Please design the rear skin of a folding solar panel. The panel is a sandwich: a 9 mm honeycomb core in a 10 mm wide edge frame, 490 wide and 680 high, with a like skin on the cell side. Your skin is bonded to frame, core and a metal insert.

From the panel's centre, x across and y up, fittings pass through it into the insert:
- M4 screws at x ±17, y −37
- 10 mm threaded posts at x 0, y −2 and y −82

Once open, the panel must take 30 N m about one long edge. It enters through two hard points in the frame, each 44 mm high.

The skin may weigh 0.5 kg at most. It sees vacuum, sun and shade. One satellite has a left and a right panel; we build five satellites a year, so ten skins.

A flat sheet does the whole job, so thickness and alloy are the only real choices.

With a 9 mm core and 0.5 mm skins, the skins' middles lie 9.5 mm apart. 30 N m then pulls with 30,000 / 9.5 = 3.2 kN. If all of it passes the two 44 mm hard points, the stress is 3,160 / (2 × 44 × 0.5) = 72 MPa. 5052-H32 yields at about 190 MPa.

At 0.5 mm the skin weighs 490 × 680 × 0.5 mm³ × 2.68 g/cm³ = 0.45 kg. A 0.8 mm sheet would weigh 0.71 kg and miss the limit.

The outline and four holes are cut from sheet in one pass, with no tooling. The holes are 4.5 mm for the M4 screws and 10.5 mm for the posts, so neither touches the thin edge. The pattern is symmetrical about the vertical centreline, so one skin serves left and right.

The part in CadQuery (millimetres):

```python
"""Wing back."""

import cadquery as cq

SIDES = (1, -1)  # right, left
CLEARANCE = {3: 3.4, 4: 4.5, 5: 5.5, 6: 6.6}
PANEL_H = 680
PANEL_Z = 12
WING_W = 490
FACE_T = 0.5
HOLD_Z = 310
TANG_T = 2
TANG_FOOT = (6, 44, 12)
TANG_SCREW_Y = 17
SNUBBER_Z = 40
SNUBBER_THREAD = 10

WING_INSERT = (0, HOLD_Z - PANEL_Z - PANEL_H / 2)
TANG_HOLES = [(t * TANG_SCREW_Y, (TANG_FOOT[2] - TANG_T) / 2) for t in SIDES]
SNUBBER_HOLES = [(0, -SNUBBER_Z), (0, SNUBBER_Z)]


def panel_skin(width, *holes, thick=FACE_T):
    skin = cq.Workplane("XY").box(width, PANEL_H, thick)
    for places, d in holes:
        skin = skin.faces(">Z").workplane(origin=(*WING_INSERT, 0)).pushPoints(places).hole(d)
    return skin


def make_wing_back():
    return panel_skin(WING_W, (SNUBBER_HOLES, SNUBBER_THREAD + 0.5), (TANG_HOLES, CLEARANCE[4]))


result = make_wing_back()
```
